Each roller of a pool robot needs a soft zone that holds on wet tile and liner.
- Sits on a plain tube of 60 mm outside diameter.
- Fills the 26 mm between a hub flange, 80 mm across, and the end of a brush.
- The brush is 90 mm across its fins as moulded, and about 91.7 mm once its mat, 3.9 mm thick with a bore of 58.2 mm, is stretched round the tube. The soft zone should meet the pool first, then give way until the fins scrub.
- Load: about 2.5 N on each under water, 22 N when the robot stands on the terrace.
- Must turn with the tube without a key.
- Chlorinated water, sand, sun.
- 48,000 a year.

Contact before the brush means a diameter just over 91.7 mm on the tube, and giving way under 2.5 N means something very soft. A foam ring of 91 mm would grow to about 91.8 mm on the tube. It would so stand less than 0.1 mm beyond the fins, and couldn't be relied on to meet the pool first. The ring is therefore 92 mm across: on the tube that gives about 92.8 mm, which is 0.5 mm beyond the fins, and its 16.5 mm of depth lets it sink in.

The bore is 59 mm. Stretched over the 60 mm tube, the ring grips it without glue or key, and a worn one slides off once the end of the tube is free. Whether that grip holds in slimy water is to be tested.

The section is constant, so rings are sawn 26 mm long from extruded foam tube. That needs no mould.

CAD program (build123d, mm):

```python
"""Grip ring. Z is the roller's axle, 0 in the middle of the robot; the hub flange ends at 6, and the brush begins at 32."""

from math import radians, tan
from build123d import *

DRAFT = 0.6
TUBE_X = (6, 158)
RING_D = 92  # about 92.8 on the tube, so that it meets the pool before the brush's fins
RING_BORE = 59
RING_L = 26
FOOT = (Align.CENTER, Align.CENTER, Align.MIN)
HERE = ((0, 0),)
CUT = Mode.SUBTRACT


def lean(height, draft=DRAFT):
    return abs(height) * tan(radians(draft))


def peg(d, z0, z1, at=HERE, draft=DRAFT, on=Plane.XY, mode=Mode.ADD):
    """Round bosses or holes, d across at z0, that narrow towards z1."""
    radii = (d / 2, d / 2 - lean(z1 - z0, draft))[:: 1 if z1 > z0 else -1]
    with Locations(*[on.location * Pos(x, y, min(z0, z1)) for x, y in at]):
        if draft:
            Cone(*radii, abs(z1 - z0), align=FOOT, mode=mode)
        else:
            Cylinder(d / 2, abs(z1 - z0), align=FOOT, mode=mode)


BRUSH_X = (TUBE_X[0] + RING_L, TUBE_X[1])


def ring(outside, inside, z0, z1):
    peg(outside, z0, z1, draft=0)
    peg(inside, z0, z1, draft=0, mode=CUT)


with BuildPart() as foam:
    ring(RING_D, RING_BORE, TUBE_X[0], BRUSH_X[0])

result = foam.part
```
